A child turns a control on the front of a toy robot through 300°, with up to 0.1 N m against its end stops, and may push a kit gear 9.6 mm wide onto it as a larger handle; such gears fit a cross 7.6 mm across with ribs 2.2 mm thick. Behind the front panel's outer face stands a potentiometer whose body ends 6.1 mm down and whose 6 mm shaft, flatted to 4.5 mm, ends 0.4 mm down, in the middle of a 9.6 mm hole through the panel, round which a ring 17 mm across stands 0.6 mm proud. The control is pressed on from the front without glue, and 20,000 are needed a year.

The shaft ends below the panel, so the knob has to reach in for it. A round hub 9 mm across passes through the hole with 0.3 mm to spare all round. It stops 0.6 mm short of the potentiometer's body, so it cannot drag there.

Its flatted bore is 0.08 mm smaller than the shaft and 5.2 mm long. Friction keeps it on, and the flat carries the turning. The hub's wall is about 1.5 mm, thick enough to stay tight.

In front, the grip is a piece of cross axle that ends 11 mm out from the panel, 10.2 mm of it clear of the hub, so a 9.6 mm gear goes on fully. The hub ends 0.8 mm out from the panel and keeps the gear 0.2 mm off the ring. Twisted with 0.1 N m, the cross sees about 100 × 2.2 / 46 = 5 MPa.

Acetal is tough and slides well if the hub touches the panel. The mould parts along two ribs of the cross, and a side core forms the bore.

The model, in CadQuery:

```python
"""Knob. Its hub stands in the face on the potentiometer's shaft; the grip is a length of cross axle.
z runs outward along the shaft's axis; the panel's outer face is at z = 20."""

import cadquery as cq

GRIP = 0.08  # the bore is this much smaller than the shaft, across the round and across the flat
LEAD_IN = 0.4
AXLE_D = 7.6  # across the cross
AXLE_RIB = 2.2
LOW = (True, True, False)


def cross_shaft(root, tip):
    """A length of axle along z, with a lead-in at both ends."""
    length = tip - root
    cross = (
        cq.Workplane("XY", origin=(0, 0, root))
        .box(AXLE_D + 1, AXLE_RIB, length, centered=LOW)
        .union(cq.Workplane("XY", origin=(0, 0, root)).box(AXLE_RIB, AXLE_D + 1, length, centered=LOW))
    )
    return (
        cq.Workplane("XY", origin=(0, 0, root))
        .circle(AXLE_D / 2)
        .extrude(length)
        .faces("<Z or >Z")
        .chamfer(LEAD_IN)
        .intersect(cross)
    )


def d_shaft(d, thickness, root, tip):
    flat = cq.Workplane("XY", origin=(thickness, 0, root)).box(d, d, tip - root, centered=LOW)
    return cq.Workplane("XY", origin=(0, 0, root)).circle(d / 2).extrude(tip - root).cut(flat)


BAND_Z = 20
BOARD_Z = 5.5
BOARD_THICKNESS = 1.6
BOARD_TOP = BOARD_Z + BOARD_THICKNESS
KNOB_HUB, KNOB_TIP = 9, 31
POT_BODY, POT_SHAFT, POT_FLAT, POT_TIP = 6.8, 6, 4.5, 12.5

root, base = BOARD_TOP + POT_BODY + 0.6, BAND_Z + 0.8
grip = cross_shaft(base - 1, KNOB_TIP)
bore = d_shaft(POT_SHAFT - GRIP, POT_FLAT - GRIP, root, BOARD_TOP + POT_TIP + 0.1)

result = (
    cq.Workplane("XY", origin=(0, 0, root))
    .circle(KNOB_HUB / 2)
    .extrude(base - root)
    .union(grip)
    .cut(bore)
)
```
